When a spindle stands without a tool, its collet should not be tightened empty, and its mouth should be closed. A plug does both, and this is the part of it that the collet grips. The collet is an ER32 for 12 mm shanks, 40 mm long, with its front flush with the nut. A separate disc, 3.5 mm thick, covers the opening and is held to the front end of this part by one M4 x 12 countersunk screw. The plug goes in and out by hand many times, sees some coolant, and carries no cutting load. The collet may be closed on it with a spanner. We use 200 a year.

The collet sets the diameter at 12 mm, and a spanner-tight collet calls for solid steel that doesn't dent. C45 bar does that cheaply.

The shank is 32 mm long. That fills most of the 40 mm collet, so the collet closes evenly along its length and not just at the front. Both ends have a 0.5 mm chamfer, which leads the plug in by hand and keeps a burr from scoring the collet.

The screw passes 3.5 mm of disc and enters by 8.5 mm, so the M4 thread is 10 mm deep and the drilled hole goes a little deeper for the tap. Turning, facing and tapping are done on a lathe. Blackening gives enough protection for a part that is handled often and lightly splashed.

The part in CadQuery (millimetres):

```python
"""Plug shank."""

import cadquery as cq

EDGE = 0.5
PITCH = {4: 0.7, 5: 0.8, 6: 1, 8: 1.25}
SHANK_D, SHANK_L, SHANK_DEEP = 12, 32, 10


def tapped(body, d, deep):
    """Blind thread along -z, drilled three pitches deeper."""
    body = body.faces(">Z").workplane().hole(d, deep)
    return body.faces(">Z").workplane().hole(d - PITCH[d], deep + 3 * PITCH[d])


shank = (
    cq.Workplane("XY")
    .circle(SHANK_D / 2)
    .extrude(-SHANK_L)
    .edges("%CIRCLE")
    .chamfer(EDGE)
)
shank = tapped(shank, 4, SHANK_DEEP)

result = shank
```
